- Holds the inner end of a drone's arm tube and hinges it to the frame; 1,600 a year.
- Datum: tube axis and the frame block's stop face (x = 0, outward positive).
- Tube: 30 mm outside, from x = 4.5 outward, with a 4.1 mm level cross hole at x = 58. An 8 mm cable leaves its end 6.5 mm below the axis.
- Hinge: 6 mm bolt at x = 7, z = -42, through a knuckle that is 27.9 mm wide with its friction washers. Disc springs on the bolt must be able to squeeze the washers.
- Frame block: 46 mm wide, its face reaching up to z = 15.
- A 6 mm stop pin, 40 mm long, crosses at x = 21.1, z = -28.9. The arm folds down by 82°, until this pin meets a tooth on the knuckle.
- A latch hook drops behind an edge at x = 4, from z = 22 up to z = 25.
- Worst load: 108 N upward at x = 409.
- Outdoors, wet, knocked about.

The load reaches the frame as 43 N m, pressing on the upper edge of the stop face and pulling on the hinge bolt. One piece should join both points to the tube, so it is milled from 6061-T6 and anodised.

The tube sits in a 30.1 mm seat, 60 mm long, in a sleeve slit from below. One cross bolt pins the tube and draws the sleeve onto it. Two side plates run down to the hinge, 28 mm apart. Sunk fields thin them to 3 mm and leave a diagonal strut from hinge to mouth.

The plates must close on the washers. The stop pin is therefore pressed into one plate and slides in the other, with 0.05 mm of play.

The flange rises to z = 25 as the latch's keeper, with a small bevel where the hook leaves. Its face stands 0.2 mm clear of the frame block until thrust closes the gap. A 24 mm hole passes the cable.

The model, in FreeCAD:

```python
"""Arm socket. The cross bolt pins the tube and draws the slit sleeve onto it; the hinge bolt draws the side plates onto the friction washers."""

import math
import FreeCAD as App
import Part
from FreeCAD import Vector

TUBE_SEAT = 30.1
SLEEVE_D = 34
SEAT_HALF = 5
WIRE_BORE = 24
CROSS_HOLE = 4.1
FOLD = 82
HINGE_X, HINGE_Z, HINGE_D = 7, -42, 6
KNUCKLE_R = 6
TOOTH_ANGLE = 67
STOP_PIN_D = 6
STOP_PIN_U = 17
PIN_PRESS = 0.03
PIN_SLIP = 0.05
SOCKET_LONG, SOCKET_FLANGE, SOCKET_HALF, SOCKET_CHANNEL = 64, 4, 19.5, 14
STOP_GAP = 0.2  # the latch's margin: at rest the arm hangs on the hook, and thrust lifts it onto the frame block
SOCKET_EAR_R, SOCKET_CHIN = 6.5, -30
SOCKET_BOLT_X, SOCKET_WINDOWS = 58, (22, 45)
SOCKET_COLLAR, SOCKET_WINDOW, SOCKET_SLIT = 52, (11, 16), 6.5
KEEPER_TOP, KEEPER_HALF = 25, 12
LATCH_Z = 23
X, Y, Z = Vector(1, 0, 0), Vector(0, 1, 0), Vector(0, 0, 1)


def turned(point, degrees):
    c, s = math.cos(math.radians(degrees)), math.sin(math.radians(degrees))
    return (point[0] * c - point[1] * s, point[0] * s + point[1] * c)


STOP_PIN = tuple(h + v for h, v in zip((HINGE_X, HINGE_Z), turned((STOP_PIN_U, KNUCKLE_R + STOP_PIN_D / 2), FOLD - TOOTH_ANGLE)))


def prism(points, travel):
    return Part.Face(Part.makePolygon(points + [points[0]])).extrude(travel)


def cross_bore(x, z, d):
    """A bore through both side plates."""
    return Part.makeCylinder(d / 2, 2 * SOCKET_HALF, Vector(x, -SOCKET_HALF, z), Y)


def lead_in(point, normal, d, size=0.5):
    """The chamfer at the mouth of a bore that runs against the normal."""
    return Part.makeCone(d / 2 - size, d / 2 + size, 2 * size, point - normal * (2 * size), normal)


def sleeve_section():
    """A round sleeve that swells into two seats for the cross bolt."""
    r = SLEEVE_D / 2
    touch = turned((r, 0), math.degrees(math.atan2(SEAT_HALF, SOCKET_HALF) + math.acos(r / math.hypot(SEAT_HALF, SOCKET_HALF))))
    side = [Vector(0, u, v) for u, v in ((touch[0], -touch[1]), (SOCKET_HALF, -SEAT_HALF), (SOCKET_HALF, SEAT_HALF), touch)]
    other = [Vector(0, -p.y, -p.z) for p in side]
    top = Part.Arc(side[-1], Vector(0, 0, r), other[0]).toShape()
    bottom = Part.Arc(other[-1], Vector(0, 0, -r), side[0]).toShape()
    return Part.Face(Part.Wire(Part.makePolygon(side).Edges + [top] + Part.makePolygon(other).Edges + [bottom]))


r, sleeve, mouth = SLEEVE_D / 2, sleeve_section().extrude(X * SOCKET_LONG), lead_in(X * SOCKET_LONG, X, TUBE_SEAT)
wire_mouth = lead_in(Vector(STOP_GAP, 0, 0), Vector(-1, 0, 0), WIRE_BORE, 1)
heel = [Vector(HINGE_X + u, -SOCKET_HALF, HINGE_Z + w) for u, w in (turned((SOCKET_EAR_R, 0), a) for a in (180, 230, 288))]

# side plates, from the hinge ear up to the mouth
outline = [Vector(x, -SOCKET_HALF, z) for x, z in ((SOCKET_LONG, SOCKET_CHIN), (SOCKET_LONG, 0), (0, 0), (0, -20))]
edges = Part.makePolygon([heel[2]] + outline + [heel[0]]).Edges + [Part.Arc(*heel).toShape()]
plates = Part.Face(Part.Wire(edges)).extrude(Y * (2 * SOCKET_HALF))

# stop face, with the keeper that the latch hooks over
keeper = prism([Vector(0, y, z) for y, z in (
    (-SOCKET_HALF, 0), (SOCKET_HALF, 0), (SOCKET_HALF, r), (KEEPER_HALF, KEEPER_TOP), (-KEEPER_HALF, KEEPER_TOP), (-SOCKET_HALF, r),
)], X * SOCKET_FLANGE)
socket = plates.multiFuse([sleeve, keeper]).removeSplitter()

# the hook leaves over this bevel
bevel = ((SOCKET_FLANGE, LATCH_Z + 0.5), (SOCKET_FLANGE, KEEPER_TOP), (SOCKET_FLANGE - 0.4, KEEPER_TOP))
socket = socket.cut(prism([Vector(x, -SOCKET_HALF, z) for x, z in bevel], Y * (2 * SOCKET_HALF)))

for side in (1, -1):  # sunk fields leave a diagonal strut
    for corners in (((18, -52), (22, -33), (70, -2), (70, -52)), ((SOCKET_FLANGE, 20), (SOCKET_FLANGE, -33), (SOCKET_COLLAR, -2), (SOCKET_COLLAR, 20))):
        field = prism([Vector(x, -side * SOCKET_HALF, z) for x, z in corners], Y * (side * (SOCKET_HALF - r)))
        rounded = [e for e in field.Edges if any(math.hypot(e.CenterOfMass.x - x, e.CenterOfMass.z - z) < 0.001 for x, z in corners[1:3])]
        socket = socket.cut(field.makeFillet(3.5, rounded))

# hollow between the side plates
socket = socket.cut(Part.makeBox(2 * SOCKET_LONG, 2 * SOCKET_CHANNEL, 40, Vector(-SOCKET_LONG, -SOCKET_CHANNEL, -r - 40)))

socket = socket.cut(Part.makeCylinder(TUBE_SEAT / 2, SOCKET_LONG, X * SOCKET_FLANGE, X))
socket = socket.cut(mouth)
socket = socket.cut(Part.makeCylinder(WIRE_BORE / 2, SOCKET_FLANGE, Vector(0, 0, 0), X))
socket = socket.cut(Part.makeBox(1, 60, 100, Vector(STOP_GAP - 1, -30, -60)))
socket = socket.cut(wire_mouth)

for x in SOCKET_WINDOWS:
    long, wide = SOCKET_WINDOW
    window = Part.makeBox(long, wide, r + 1, Vector(x - long / 2, -wide / 2, 0))
    upright = [e for e in window.Edges if e.BoundBox.ZLength > r]
    socket = socket.cut(window.makeFillet(5, upright))

# slit
slit_x, slit_half = SOCKET_LONG - 44, SOCKET_SLIT / 2
slit = [Vector(slit_x, -slit_half, 0), Vector(SOCKET_LONG + 2, -slit_half, 0), Vector(SOCKET_LONG + 2, slit_half, 0), Vector(slit_x, slit_half, 0)]
slit_end = Part.Arc(slit[-1], Vector(slit_x - slit_half, 0, 0), slit[0]).toShape()
socket = socket.cut(Part.Face(Part.Wire(Part.makePolygon(slit).Edges + [slit_end])).extrude(Z * (-r - 1)))

socket = socket.cut(cross_bore(HINGE_X, HINGE_Z, HINGE_D))
socket = socket.cut(cross_bore(*STOP_PIN, STOP_PIN_D - PIN_PRESS))
socket = socket.cut(cross_bore(SOCKET_BOLT_X, 0, CROSS_HOLE))

# the stop pin slides in one side plate, and leaves both free to close
socket = socket.cut(Part.makeCylinder((STOP_PIN_D + PIN_SLIP) / 2, SOCKET_HALF, Vector(STOP_PIN[0], -SOCKET_HALF, STOP_PIN[1]), Y))

result = socket.removeSplitter()
Part.show(result)
```
